Design the housing that holds a slide switch at the back of a small robot's head. Measure from the switch's axis and the rear face of its circuit board.

The switch is 13 mm wide, 4 mm high and 6.5 mm deep behind the board. The board is 5.7 mm high. The switch's lever is 1.5 mm square, ends 11.5 mm behind the board and slides 2.5 mm each way; a fingertip must reach it. Two pairs of 0.9 mm leads leave to the rear at 7.2 mm on either side of the axis, one lead above the other.

The housing is cemented to a flat crown 3.1 mm below the axis, which runs 3.7 mm back from the board before it curves down, and between two upright cheeks 21 mm apart. A flat cap is cemented on top, 3.1 mm above the axis. The finger pushes with about 2 N. Indoor use; 1,000 a year.

The hood has to hold the switch, give flat faces for cement above and below, and let lever and leads out behind. A channel open to the front does this in one piece, and the switch slides in until its board meets the channel's edges.

I use 1 mm PVC, which cements to PVC neighbours. It is die-cut, folded hot twice round the switch's height, then drilled for the leads and milled for the lever's slot, whose edges lie only 0.1 mm from the folds and would warp if cut first. The outside height is 6.2 mm, which leaves 4.2 mm inside, so the 4 mm switch slides in and is glued with epoxy, for PVC cement doesn't hold on its steel case. The width is 21 mm, to fill the space between the cheeks.

The back wall's outer face lies 9.5 mm behind the board, so the lever stands out by 2 mm. The slot is 8 by 2 mm: the lever sweeps 6.5 mm and its corners stop 0.4 mm of travel short of the rounded ends, so the switch's own stops end its travel. Each 2 mm hole passes two leads, which need 1.9 mm one above the other.

The model, in CadQuery:

```python
"""Switch hood. Lying on its back wall.

The origin is on the switch's axis, at that wall's outer face, 9.5 mm behind the board; x runs along the height, z toward the board.
HOOD_BACK and BOARD_Y count from the robot's middle.
"""

import cadquery as cq

T = 1  # PVC sheet
FOLD_R = 1
HEAD_W = 23
HOOD_BACK = 6.5
HOOD_H = 6.2
LEVER_SLOT = (8, 2)
LEAD_HOLE = 2
BOARD_Y = -4  # solder side, which faces forward
BOARD_T = 1
PAD_X = 7.2
OUTER_R = FOLD_R + T
HOOD_W = HEAD_W - 2 * T
HOOD_Y = BOARD_Y + BOARD_T
HOOD_D = HOOD_BACK - HOOD_Y

inside = (
    cq.Workplane("XY", origin=(0, 0, T))
    .box(HOOD_H - 2 * T, HOOD_W, HOOD_D - T, centered=(True, True, False))
    .faces("<Z")
    .edges("|Y")
    .fillet(FOLD_R)
)

openings = (
    cq.Workplane("XY")
    .slot2D(*LEVER_SLOT, angle=90)
    .rarray(1, 2 * PAD_X, 1, 2)
    .circle(LEAD_HOLE / 2)
    .extrude(T)
)

result = (
    cq.Workplane("XY")
    .box(HOOD_H, HOOD_W, HOOD_D, centered=(True, True, False))
    .faces("<Z")
    .edges("|Y")
    .fillet(OUTER_R)
    .cut(inside)
    .cut(openings)
)
```
